A gripper bar is a sawn length of aluminium profile, and both ends need a cap: 3,000 a year. The cap covers the sharp sawn edges and stops loose slot nuts from sliding out.

- Profile: 40 × 40 mm, corner radius 3, with an open slot in the middle of each side.
- Fixing point: the core hole in the centre, threaded M8.
- Nothing may stand out past the profile's sides, because holders and hoses lie against them.
- Load: only a nut knocking against it as the bar swings.
- Dry indoor air; weight counts against the robot's payload.

The cap repeats the profile's outline, 40 × 40 mm with 3 mm corners, so it shuts all four slots and nothing catches at the sides.

Flat 5052 sheet, laser cut, is enough, and it is light and needs no paint. At 4 mm it stays flat under one central screw and bears a nut's knock at the slot, out near the edge.

A single 9 mm hole takes the M8 screw into the core thread. Nothing but friction keeps the plate from turning, which I accept, as no load tries to turn it. It is squared to the profile while the screw is tightened. The plate has no front or back, so both ends take the same piece either way round.

The part in CadQuery (millimetres):

```python
"""End plate."""

import cadquery as cq

CLEARANCE = {3: 3.4, 4: 4.5, 5: 5.5, 6: 6.6, 8: 9, 10: 11, 16: 18}

BAR = 40
BAR_CORNER = 3
END_T = 4
END_SCREW = 8


def make_end_plate():
    return (
        cq.Workplane("XY")
        .rect(BAR, BAR)
        .extrude(END_T)
        .edges("|Z")
        .fillet(BAR_CORNER)
        .faces(">Z")
        .workplane()
        .hole(CLEARANCE[END_SCREW])
    )


result = make_end_plate()
```
